In our robot's gripper, one jaw travels 100 mm on two rails. We need the plate that joins the guide blocks, the air cylinder's lug and the jaw's head. Every kilogram saved here can be lifted as goods.

Datum: the middle of the four blocks, at their lower faces; the cylinder is towards +x.
- Blocks: centres at x ±80, y ±90. Each has four M4 threads, 26 mm square. Their steel bodies are 39 mm long.
- Cylinder lug, on top: x +50, two M8 at y ±14. The rod pulls 68 mm above the datum.
- Jaw head, 60 x 136 mm, underneath: centred at x -36. M8 at x -54 and -18, y ±36, and at x -18, y 0.
- The packs press 197 mm below the datum. Their tops come up to 52 mm below it.

The pull is 1,680 N at most, at every cycle, 300 an hour. 200 plates a year.

Pull and grip act 68 + 197 = 265 mm apart, so the plate passes a couple of 1,680 N x 0.265 m = 445 N m to the blocks. Over 160 mm and two rails that is 1.4 kN on each block.

Inside the plate the moment peaks at the jaw head, at no more than about 200 N m. A plate 290 mm wide and 12 thick, less three 9 mm holes in one row, has a section modulus of 6,300 mm³. That gives 32 MPa, low for aluminium that bends at every cycle.

Aluminium 5052 makes it about 1.84 kg. The same plate in steel would weigh 5.4 kg and take the difference from the payload.

It is 200 mm long, which just covers the blocks' steel bodies. Flat and without pockets, it is laser-cut, and its holes are drilled: sixteen of 4.5 mm for the blocks and seven of 9 mm for lug and head. Its 12 mm leave 40 mm for the jaw's head above the packs.

The part in CadQuery (millimetres):

```python
"""Slide plate. x counts from the middle of the gripper's flange, z from the plate's underside: the brief's datum is at x = -177, y = 0, z = 12."""

import cadquery as cq


def grid_of(dx, dy, x=0.0, y=0.0):
    return [(x + i * dx / 2, y + j * dy / 2) for i in (-1, 1) for j in (-1, 1)]


CLEAR = {3: 3.4, 4: 4.5, 5: 5.5, 6: 6.6, 8: 9, 10: 11, 12: 13.5, 16: 18}
RAIL_15_HOLES = 26
BEAM_Y = 90
CYL_STROKE = 100
CYL_WH = 37
CYL_X = 20
JAW_BLOCKS = grid_of(160, 2 * BEAM_Y, -177)
HEAD_T = 12
HEAD_W = 290
SLIDE_SPAN = (-277, -77)
MOVING_X = -173
ROD_LUG = (20, 50, 90)
ROD_LUG_X = CYL_X - CYL_WH - CYL_STROKE - ROD_LUG[0] / 2
ROD_LUG_SCREWS = [(0, -14), (0, 14)]
JAW_T = 10
JAW_HEAD = (60, 136, 40)
JAW_HEAD_X, JAW_HEAD_SCREWS = MOVING_X - JAW_T - JAW_HEAD[0] / 2, grid_of(36, 72) + [(18, 0)]

JAW_BLOCK_SCREWS = [p for b in JAW_BLOCKS for p in grid_of(RAIL_15_HOLES, RAIL_15_HOLES, *b)]
JAW_HEAD_BOLTS = [(JAW_HEAD_X + x, y) for x, y in JAW_HEAD_SCREWS]

plate = (
    cq.Workplane("XY")
    .moveTo(sum(SLIDE_SPAN) / 2, 0)
    .rect(SLIDE_SPAN[1] - SLIDE_SPAN[0], HEAD_W)
    .extrude(HEAD_T)
    .edges("|Z")
    .fillet(8)
    .faces(">Z")
    .workplane(origin=(0, 0, HEAD_T))
    .pushPoints(JAW_BLOCK_SCREWS)
    .hole(CLEAR[4])
    .faces(">Z")
    .workplane(origin=(0, 0, HEAD_T))
    .pushPoints([(ROD_LUG_X, y) for _, y in ROD_LUG_SCREWS] + JAW_HEAD_BOLTS)
    .hole(CLEAR[8])
)

result = plate
```
